Between a robot's forearm roll and its wrist bend sits one hollow link, 300 a year, with oil inside. The datum is the wrist centre, where the two axes cross. The roll reducer's output face is 209 mm behind it, with an 80 mm pilot and twelve M8 threads on a 130 mm circle. The bend reducer's face is 48 mm to the right, with an output pilot of 72 mm and ten M10 screws on a 96 mm circle, at 25° steps from 25° to 125° above and below straight ahead. Each reducer's screw circle also has a hole for a 10 mm pin, 15° right of the top on the roll reducer and straight ahead on the bend reducer. A 56 mm trunnion enters at 48 mm on the left, and is held by four M6 screws on a 68 mm circle. Inside, a shaft along the roll axis runs in bearings of 80 × 21 mm, 184 to 205 mm back, and 72 × 17 mm, 44 to 61 mm back. A fork swings ±125° round the link. It leaves 51 mm to each side, 67 mm round the bend axis and, at full bend, 52 mm beside the roll axis. The peak load is 1,500 N m at the wrist centre with 1,275 N across.

This link hangs far out on the arm, so it is aluminium A356, sand cast with cores for the shaft ways and heat treated to T6. The bearing bores and reducer faces are then machined.

The tube is 96 mm in diameter, which leaves 4 mm to the fork at full bend. Its wall is 10 mm between the bearings. At the collar the moment is 1,500 + 1,275 × 0.209 = 1,770 N m. On a section modulus of 52,700 mm³ that is 34 MPa.

The head is 120 mm round and 96 mm wide, 3 mm clear of the fork on each side. The collar is 152 mm in diameter and 38 mm thick under the screw heads, and is relieved in front so that heads and washers fit. The M10 threads are 26.5 mm deep because aluminium is soft. A pin hole at each reducer face clocks the joint, and the pilots do the centring. Both bearing bores are cut from the collar end, so they line up.

The model, in CadQuery:

```python
"""Wrist neck. J3 is the elbow's joint, J4 the roll and J5 the bend."""

import math
import cadquery as cq

FOREARM = 925  # J3 to the wrist centre, along the roll axis
DRAFT = 1.2  # degrees, on cast walls
LEAD = 0.8  # lead-in of milled seats
REAM_ROOM = 0.5  # drilled beyond a reamer
SNUG = 0.01  # on a shaft under a bearing or a keyed hub, and off a bearing's seat

J4_PILOT, J4_PILOT_H, J4_OUT_PCD = 80, 4, 130
J5_PILOT, J5_BODY, J5_OUT_PCD = 72, 160, 96
DOWEL_D, DOWEL_LENGTH = 10, 28
DOWEL_IN = 15  # of that length lies in the reducer
DOWEL_DEPTH = DOWEL_LENGTH - DOWEL_IN + 0.5

J4_X = 716
COLLAR_R, COLLAR_T, COLLAR_GRIP, NECK_R, HEAD_R, HEAD_HALF = 76, 46, 38, 48, 60, 48
COLLAR_X = J4_X - FOREARM
TRUNNION_SEAT, TRUNNION_PCD = 56, 68

# Faces to drill from, with z pointing into the metal
J4_IN_NECK = cq.Plane((COLLAR_X, 0, 0), (0, 0, 1), (1, 0, 0))
J5_FACE = cq.Plane((0, -HEAD_HALF, 0), (1, 0, 0), (0, 1, 0))
TRUNNION_FACE = cq.Plane((0, HEAD_HALF, 0), (1, 0, 0), (0, -1, 0))


def polar(r, angle):
    return r * math.cos(math.radians(angle)), r * math.sin(math.radians(angle))


def about_roll(*points):
    """A solid of revolution about the roll axis, through (r, distance from the collar's face) points."""
    return cq.Workplane("ZX", origin=(COLLAR_X, 0, 0)).polyline(points).close().revolve(360, (0, 0, 0), (0, 1, 0))


def about_bend(*points):
    """A solid of revolution about the bend axis, through (r, y) points."""
    return cq.Workplane("XY").polyline(points).close().revolve(360, (0, 0, 0), (0, 1, 0))


def drill_point(d):
    return d / 2 / math.tan(math.radians(59))


def stepped_holes(plane, places, d, depth, drill, deep, over):
    """Holes of d to depth, on a drilled hole that ends in a point."""
    profile = [(0, -over), (d / 2, -over), (d / 2, depth), (drill / 2, depth), (drill / 2, deep), (0, deep + drill_point(drill))]
    tool = cq.Workplane("XZ").polyline(profile).close().revolve(360, (0, 0, 0), (0, 1, 0)).val()
    return cq.Workplane(plane).pushPoints(places).eachpoint(lambda at: tool.moved(at), True)


def tapped(plane, places, m, depth, drill, pitch):
    return stepped_holes(plane, places, m, depth, drill, depth + 2.5 * pitch, 2)


def reamed(plane, places, d, depth):
    return stepped_holes(plane, places, d, depth, d - 0.3, depth + REAM_ROOM, 1)


def roofed(solid, plane, low, high):
    """The solid between two faces that lean in from the parting by the draft."""
    lean = 300 * math.tan(math.radians(DRAFT))
    return (
        cq.Workplane(plane)
        .workplane(offset=-100)
        .polyline([(low, 0), (low + lean, -300), (high - lean, -300), (high, 0), (high - lean, 300), (low + lean, 300)])
        .close()
        .extrude(200)
        .intersect(solid)
    )


SEAT_80_R = (80 - SNUG) / 2
SEAT_72_R = (72 - SNUG) / 2
COLLAR_RELIEF = (113, COLLAR_GRIP, COLLAR_T + 5)  # diameter, from, to: room for the screw heads and their washers

# Raw casting
collar_r = COLLAR_R + 2.5
collar = roofed(
    about_roll((0, -10), (collar_r, -10), (collar_r, 60), (0, 60)),
    "XZ", COLLAR_X - 4, COLLAR_X + COLLAR_T + 1.5,
)
tube = about_roll(
    (0, 20), (NECK_R + 8, 20), (NECK_R + 8, COLLAR_T), (NECK_R + 2, COLLAR_T + 5), (NECK_R, COLLAR_T + 14),
    (NECK_R, 150), (NECK_R - 1, -COLLAR_X - 20), (0, -COLLAR_X - 20),
)
head = roofed(
    about_bend((0, -60), (HEAD_R, -60), (HEAD_R, 60), (0, 60)),
    "YZ", -HEAD_HALF - 3.5, HEAD_HALF + 3.5,
)
neck = collar.union(tube).union(head)

# tube to head
near = cq.Vertex.makeVertex(-37, 0, -47)
neck = neck.edges().sort(lambda e: e.distance(near))[0].fillet(3)

# Cores
roll_core = about_roll(
    (0, -45), (33, -45), (33, 34), (38, 40), (38, 132), (33, 140), (33, 165), (36.5, 168), (36.5, 190), (0, 190)
)
bend_core = about_bend(
    (0, -85), (33, -85), (33, -38), (37, -35), (37, 26), (33, 30), (25, 30), (25, 85), (0, 85)
)
neck = neck.cut(roll_core.union(bend_core))

# Turned collar and bore
neck = neck.cut(about_roll(
    (0, 0), (COLLAR_R - 1, 0), (COLLAR_R, 1), (COLLAR_R, COLLAR_T + 6), (100, COLLAR_T + 6), (100, -20), (0, -20)
))
relief_d, relief_from, relief_to = COLLAR_RELIEF
neck = neck.cut(about_roll(
    (relief_d / 2, relief_from), (relief_d / 2 + 40, relief_from), (relief_d / 2 + 40, relief_to), (relief_d / 2, relief_to)
))
neck = neck.cut(about_roll(
    (0, 0), (J4_PILOT / 2 + 1, 0), (SEAT_80_R, 1), (SEAT_80_R, J4_PILOT_H + 21), (SEAT_72_R, J4_PILOT_H + 21),
    (SEAT_72_R, 168), (32, 168), (0, 168),
))

# Head faces and their seats; the first also skims the tube under the reducer
for side, land_r, seat_r, depth in (
    (-1, J5_BODY / 2 + 4, J5_PILOT / 2, 14),
    (1, HEAD_R + 3, TRUNNION_SEAT / 2, 20),
):
    neck = neck.cut(about_bend(
        (0, side * (HEAD_HALF - depth)),
        (seat_r, side * (HEAD_HALF - depth)),
        (seat_r, side * (HEAD_HALF - LEAD)),
        (seat_r + LEAD, side * HEAD_HALF),
        (land_r, side * HEAD_HALF),
        (land_r, side * (HEAD_HALF + 12)),
        (0, side * (HEAD_HALF + 12)),
    ))

# Collar holes and dowel
neck = neck.cut(
    cq.Workplane(J4_IN_NECK).polarArray(J4_OUT_PCD / 2, 0, 360, 12).circle(9 / 2).extrude(COLLAR_GRIP + 2)
)
neck = neck.cut(reamed(J4_IN_NECK, [polar(J4_OUT_PCD / 2, 15)], DOWEL_D, DOWEL_DEPTH))

# Head holes and dowel
out_angles = [middle + 25 * k for middle in (-75, 75) for k in range(-2, 3)]
neck = neck.cut(tapped(J5_FACE, [polar(J5_OUT_PCD / 2, a) for a in out_angles], 10, 26.5, 8.5, 1.5))
neck = neck.cut(reamed(J5_FACE, [(J5_OUT_PCD / 2, 0)], DOWEL_D, DOWEL_DEPTH))
neck = neck.cut(tapped(TRUNNION_FACE, [polar(TRUNNION_PCD / 2, a) for a in (45, 135, 225, 315)], 6, 10, 5, 1))

# Head ports
for side in (1, -1):
    port = cq.Plane((0, 0, side * HEAD_R), (1, 0, 0), (0, 0, -side))
    neck = neck.cut(tapped(port, [(0, 0)], 10, 26, 9, 1))

# Radial pin holes. Each joint has one on either side, and a gauge with two pins drops into the pair at the zeroing angle
zero_z, zero_y = polar(COLLAR_R, 285)
for origin, inward in (
    ((COLLAR_X + 12, -zero_y, zero_z), (0, zero_y, -zero_z)),
    ((0, 38, HEAD_R), (0, 0, -1)),
):
    neck = neck.cut(reamed(cq.Plane(origin, (1, 0, 0), inward), [(0, 0)], 6, 7))

result = neck
```
